We need a support for the main switch of a mobile robot, 100 a year. It stands on the steel base plate, whose top face is the datum, and is fixed there for good.

The switch's axis is level, 95 mm up. In front of the bracket sits a recess box, 77 mm square and 30 mm deep; behind it sits the switch, 58 mm square. Four M4 × 16 screws on 48 by 48 mm come from the front through a 4 mm handle plate and the box's 1.5 mm floor, and end in the switch's threads, 10 mm deep. An 8 mm spindle runs through the middle.

The box's mouth stops only 0.5 mm behind a removable side panel and must not touch it when someone pulls the handle with 150 N. The base plate ends 24.5 mm outside the plane of the box's back. Dry, indoors.

The gap to the panel sets the shape. A flat 3 mm plate 89 mm wide, pulled with 150 N at 95 mm height, would bend about 1 mm, twice the gap. With two flanges folded forward to 25 mm overall depth, the same sheet moves about 0.01 mm.

So it is a channel in S235, laser-cut and folded, then welded to the base plate and powder-coated with the frame. Its flanges are 83 mm apart inside, which leaves 3 mm on each side of the box, and they end just inside the base plate's edge. The channel is 140 mm tall, so it ends 45 mm above the switch's axis, past the upper screws.

At 3 mm the web leaves 7.5 mm of each screw in the switch's threads. Four 4.5 mm holes take the screws, and a 12 mm hole clears the spindle.

CAD program (build123d, mm):

```python
"""Switch bracket. A channel on the base plate; switch and recess are screwed to its web.

The origin is on the switch's axis, at the back of the web; y points up and z to the side panel, so the base plate's top face is at y = -95.
RECESS_Z, SWITCH_TOP and BASE_Z are heights above the floor that the robot stands on."""

import math
from build123d import *

SIDES = (-1, 1)
CLEAR = {3: 3.4, 4: 4.5, 5: 5.5, 6: 6.6, 8: 9, 10: 11, 12: 13}  # clearance holes, ISO 273
GAP = 0.2  # fit-up of welded and nested sheet
RECESS_Z = 135
SWITCH_PITCH = 48
SWITCH_CHANNEL = (89, 25)
SWITCH_TOP = 180
BASE_Z = 40
BRACKET_T = 3


def grid(pitch, x=0, y=0):
    """The four corners of a hole pattern about (x, y)."""
    return [(x + i * pitch[0] / 2, y + j * pitch[1] / 2) for j in SIDES for i in SIDES]


def holes(d, points, on=Location(), deep=None):
    """Drills the piece in hand: right through, or only so deep under the face."""
    with Locations(*[on * Pos(*point) for point in points]):
        Cylinder(d / 2, 2 * (deep or 60), mode=Mode.SUBTRACT)


def folded(facets, inside, t, folds, beside=()):
    """Sheet t thick behind flat facets, with bends of inner radius t between the pairs in folds.

    Where a facet meets any other, of this piece or beside it, both stop short for a corner weld."""
    facets = [[Vector(p) for p in corners] for corners in (*facets, *beside)]
    normals = []
    for corners in facets:
        normal = sum((a.cross(b) for a, b in zip(corners, corners[1:] + corners[:1])), Vector()).normalized()
        if normal.dot(corners[0] - Vector(inside)) < 0:
            corners.reverse()
            normal = -normal
        normals.append(normal)

    def neighbour(i, a, b):
        way = (b - a).normalized()
        for j, corners in enumerate(facets):
            for p, q in zip(corners, corners[1:] + corners[:1]):
                in_line = max((p - a).cross(way).length, (q - a).cross(way).length) < 1e-3
                if j != i and in_line and min((p - a).dot(way), (b - a).length) - max((q - a).dot(way), 0) > 1:
                    return j

    solids, tangents = [], {}
    for i, corners in enumerate(facets[:len(facets) - len(beside)]):
        lines = []
        for a, b in zip(corners, corners[1:] + corners[:1]):
            j, inward = neighbour(i, a, b), normals[i].cross(b - a).normalized()
            lean = 0 if j is None else math.tan(math.radians(normals[i].get_angle(normals[j]) / 2))
            back = 0 if j is None else 2 * t * lean if (i, j) in folds or (j, i) in folds else t * lean + GAP / 4
            lines.append((a + inward * back, (b - a).normalized(), inward, j))
        trimmed = [p + way * ((q - p).dot(inward) / way.dot(inward)) for (p, way, _, _), (q, _, inward, _) in zip(lines[-1:] + lines, lines)]
        tangents.update({(i, line[3]): ends for line, ends in zip(lines, zip(trimmed, trimmed[1:] + trimmed[:1]))})
        solids.append(Solid.extrude(Face(Wire.make_polygon(trimmed)), -normals[i] * t))
    for i, j in folds:
        (a, b), (d, c) = tangents[i, j], tangents[j, i]
        way = (b - a).normalized()
        start, end = max(0, (c - a).dot(way)), min((b - a).length, (d - a).dot(way))
        first, last = a + way * start, a + way * end
        strip = Face(Wire.make_polygon([first, last, last - normals[i] * t, first - normals[i] * t]))
        solids.append(Solid.revolve(strip, normals[i].get_angle(normals[j]), Axis(a - normals[i] * 2 * t, normals[i].cross(normals[j]))))
    return solids[0].fuse(*solids[1:], tol=1e-4).clean()


def bent(path, span, t, plane=Plane.YZ):
    """A strip folded along a path (its outer face, in the plane), across the given span."""
    corner = lambda point, across: plane.from_local_coords((*point, across))
    facets = [[corner(a, span[0]), corner(b, span[0]), corner(b, span[1]), corner(a, span[1])] for a, b in zip(path, path[1:])]
    middle = corner([sum(v) / len(path) for v in zip(*path)], 0)
    return folded(facets, middle, t, [(k, k + 1) for k in range(len(facets) - 1)])


half, lip = SWITCH_CHANNEL[0] / 2, SWITCH_CHANNEL[1]
with BuildPart() as bracket:
    add(bent([(-half, lip), (-half, 0), (half, 0), (half, lip)], (RECESS_Z - SWITCH_TOP, RECESS_Z - BASE_Z), BRACKET_T, Plane.XZ))
    holes(12, [(0, 0)])
    holes(CLEAR[4], grid((SWITCH_PITCH, SWITCH_PITCH)))

result = bracket.part
```
